- Cover for the shoulder motor of an industrial robot, against coolant splashes and knocks. 400 a year.
- Datum: the motor's level axis, where it meets the upright machined face that carries the motor. x is forward, z up.
- The motor is 174 mm square and stands 245 mm out from the face.
- Two plugs stand out rearward at z = 0, from x = -99 and -91, at 120 and 189 mm from the face. Allow 60 mm for them. Their cables come from below.
- The face offers three M6 threads at (x, z) = (0, 114), (134, -30) and (0, -152).
- The motor gives off heat in steady work, so air must be able to rise past it.
- The hood comes off straight along the motor's axis, with the cables left plugged in.

The hood has to be a deep, light shell that lifts off over plugged cables. I mould it in flame-retardant PC-ABS, 3.5 mm thick and 260 mm deep, which leaves 11.5 mm behind the motor. The rear wall stands at x = -180 to clear the plugs, and the outline is cut back above them.

Three 4 mm tabs at the rim take the M6 screws. All openings in the walls run out to the rim: two tall ones below, the rear one for the cables, two in front, and two low gaps on top where warm air leaves. Being open to the rim, they let the hood come off without unplugging.

They also keep the tool simple. Their sides taper by 3.2 degrees, so the two mould halves shut off on each other and no slides are needed. The walls have 1 degree of draft.

CAD program (CadQuery, mm):

```python
"""Shoulder hood. The origin lies on the motor's axis (axis 2), 92 behind the machined face: the rim is at y = -92, and the hood stands out toward -y."""

import math
import cadquery as cq

CLEARANCE = 6.6  # M6, ISO 273
MOTOR_2_FACE = -92
HOOD_2_SCREWS = [(0, 114), (134, -30), (0, -152)]  # x, z from axis 2
HOOD_WALL = 3.5
HOOD_TAB = 4
HOOD_EDGE = 8
HOOD_DRAFT = 1
SHUT_OFF = 3.2  # degrees, wherever the mould's halves close on each other
HOOD_2 = [(-180, -138), (120, -138), (120, 55), (80, 100), (-85, 100), (-180, 5)]  # x, z from axis 2
HOOD_DEPTH = 260
HOOD_NOTCHES = [("XY", -142, (-166, -28), 225, 14), ("XY", -142, (28, 104), 225, 14),
                ("YZ", 124, (-122, -56), 225, -14), ("YZ", 124, (-4, 48), 225, -14),
                ("XY", 104, (-76, -22), 12, -14), ("XY", 104, (22, 72), 12, -14)]  # plane, level, span, height, depth


def rectangle(u0, u1, v0, v1):
    return [(u0, v0), (u1, v0), (u1, v1), (u0, v1)]


def inset(corners, wall):
    """The corners of a counter-clockwise outline that lies wall further in."""
    points = [cq.Vector(*c) for c in corners]
    normals = [cq.Vector(0, 0, 1).cross(b - a).normalized() for a, b in zip(points, points[1:] + points[:1])]
    moved = [p + (a + b) * (wall / (1 + a.dot(b))) for p, a, b in zip(points, normals[-1:] + normals, normals)]
    return [(p.x, p.y) for p in moved]


def slab(corners, height, radius, draft):
    """An outline with rounded corners, raised from the rim toward -y."""
    outline = cq.Sketch().polygon([*corners, corners[0]]).vertices().fillet(radius)
    return cq.Workplane("XZ", origin=(0, MOTOR_2_FACE, 0)).placeSketch(outline).extrude(height, taper=draft)


def hood_notch(plane, level, span, height, depth):
    """Open to the rim and tapered, so that the mould's halves shut off on it."""
    (a, b), lean = span, (1 + height) * math.tan(math.radians(SHUT_OFF))
    rim, end = MOTOR_2_FACE + 1, MOTOR_2_FACE - height
    corners = [(a, rim), (a + lean, end), (b - lean, end), (b, rim)]
    if plane == "YZ":
        corners = [(y, z) for z, y in corners]
    return cq.Workplane(plane).workplane(offset=level).polyline(corners).close().extrude(depth)


hood = slab(HOOD_2, HOOD_DEPTH, HOOD_EDGE + 4, HOOD_DRAFT).faces("<Y").edges().fillet(HOOD_EDGE - 2)
for u, v in HOOD_2_SCREWS:
    hood = hood.union(slab(rectangle(u - 17, u + 17, v - 17, v + 17), HOOD_TAB, 8, 2))

inside = (
    slab(inset(HOOD_2, HOOD_WALL), HOOD_DEPTH - HOOD_WALL, HOOD_EDGE + 4 - HOOD_WALL, HOOD_DRAFT)
    .faces("<Y").edges().fillet(2.5)
)
screw_holes = (
    cq.Workplane("XZ", origin=(0, MOTOR_2_FACE, 0))
    .pushPoints(HOOD_2_SCREWS)
    .circle(CLEARANCE / 2)
    .extrude(HOOD_TAB)
)
hood = hood.cut(inside).cut(screw_holes)
for notch in HOOD_NOTCHES:
    hood = hood.cut(hood_notch(*notch))

result = hood
```
